The upper end of a drive's 1 mm steel lid can't have screws in its face, because the control unit covers it. Two countersunk M3 x 8 screws through the casting's top wall hold it instead, and this part links each of them to the lid. From the screw's axis, the lid's inner face is 27.5 forward. From the outside of the top wall, the screw's head starts flush, the wall's inner face is 3.7 in and the inside of the lid's turned-down rim is 3.2 in, with an inside corner radius of 2. Toward the back the wall's inner face leans in by 1.5°, and from 4.5 to the outer side of the screw's axis it rounds into the side wall on a radius of 3.5. Pulling off the keypad loads the lid with 15 N forward; 40,000 are needed a year.

An angle welded under the lid reaches back to the screw and needs no loose nut. It is stamped from 2 mm galvanised sheet, 10 wide, with a 17 mm foot against the lid.

Two millimetres are only four turns of M3. The tool therefore draws a collar 1.3 high round the hole, which makes 3.3 mm of thread, and the 8 mm screw passes right through it. A collar 5 across couldn't be made: it would take 17.5 mm³ of steel, and a 2.8 core hole for a rolled thread yields only 12.3. This one is 4 across, which takes 8.3 and leaves 4 for the pilot hole's slug.

The leg's face lies 3.9 in from the wall's outside, so it slips past the sloping wall with 0.1 to spare at its tip and the screw draws the two together. Its outer edge reaches 0.5 into the rounding of the casting's corner and has 0.1 there as well; that of an ear 11 wide would reach 1 into it and have no play left. The bend's outside radius is 4; a sharp corner there would foul the lid's own corner.

If one ear took the whole 15 N at the foot's far end, the bend would see 15 × 17 / 6.7 = 38 MPa, which is little for this steel.

CAD program (build123d, mm):

```python
"""Lid ear. An angle under the power lid, drawn from its screw's axis on its outer face; Y points forward to the lid, and Z down into the casting."""

from math import radians, tan
from build123d import *

TOP_SCREW_Z = 95.5
LID_EAR_W = 10  # clears the rounding of the casting's corner
LID_EAR_T = 2
LID_EAR_FOOT = 17
COLLAR_H = 1.3
LID_EAR_COLLAR = 4  # across; the hole doesn't yield the steel for 5
LID_Z = 124
LID_T = 1


def lean(length, angle):
    return length * tan(radians(angle))


def polygon(points, r=0):
    with BuildSketch() as sketch:
        with BuildLine():
            Polyline(*points, close=True)
        make_face()
        if r:
            fillet(sketch.vertices(), r)
    return sketch.sketch


def bent(points, corners):
    """The section of a bent strip: a polygon whose corners, by number, have these radii."""
    with BuildSketch() as sketch:
        add(polygon(points))
        for k, radius in corners.items():
            fillet(sketch.vertices().sort_by_distance(points[k])[0], radius)
    return sketch.sketch


def across(sketch, x0, x1, mode=Mode.ADD):
    """Extrudes a side view (Y, Z) from x0 to x1."""
    extrude(Plane.YZ.offset(x0) * sketch, abs(x1 - x0), dir=(x1 - x0, 0, 0), mode=mode)


def pins(at, d, z0, z1, draft=0, mode=Mode.ADD, r=0):
    """Round bosses, d across at z0, which narrow by the draft toward z1; their far edges are rounded by r."""
    with BuildPart(mode=Mode.PRIVATE) as pin:
        if draft:
            Cone(d / 2, d / 2 - lean(abs(z1 - z0), draft), abs(z1 - z0))
        else:
            Cylinder(d / 2, abs(z1 - z0))
        if r:
            fillet(pin.edges().sort_by(Axis.Z)[-1], r)
    with Locations(*[Location((x, y, (z0 + z1) / 2), (0 if z1 > z0 else 180, 0, 0)) for x, y in at]):
        add(pin.part, mode=mode)


def holes(at, d, z0, z1, draft=0, r=0):
    pins(at, d, z0, z1, draft, Mode.SUBTRACT, r)


CENTRE = [(0, 0)]

t, front = LID_EAR_T, LID_Z - LID_T - TOP_SCREW_Z
section = [(front, LID_EAR_FOOT), (front, 0), (-LID_EAR_W / 2, 0), (-LID_EAR_W / 2, t), (front - t, t), (front - t, LID_EAR_FOOT)]
with BuildPart() as ear:
    across(bent(section, {1: 2 * t, 4: t}), -LID_EAR_W / 2, LID_EAR_W / 2)
    fillet([edge for edge in ear.edges() if edge.length < 1.1 * t], t)
    pins(CENTRE, LID_EAR_COLLAR, t, t + COLLAR_H)
    holes(CENTRE, 3, 0, t + COLLAR_H)

result = ear.part
```
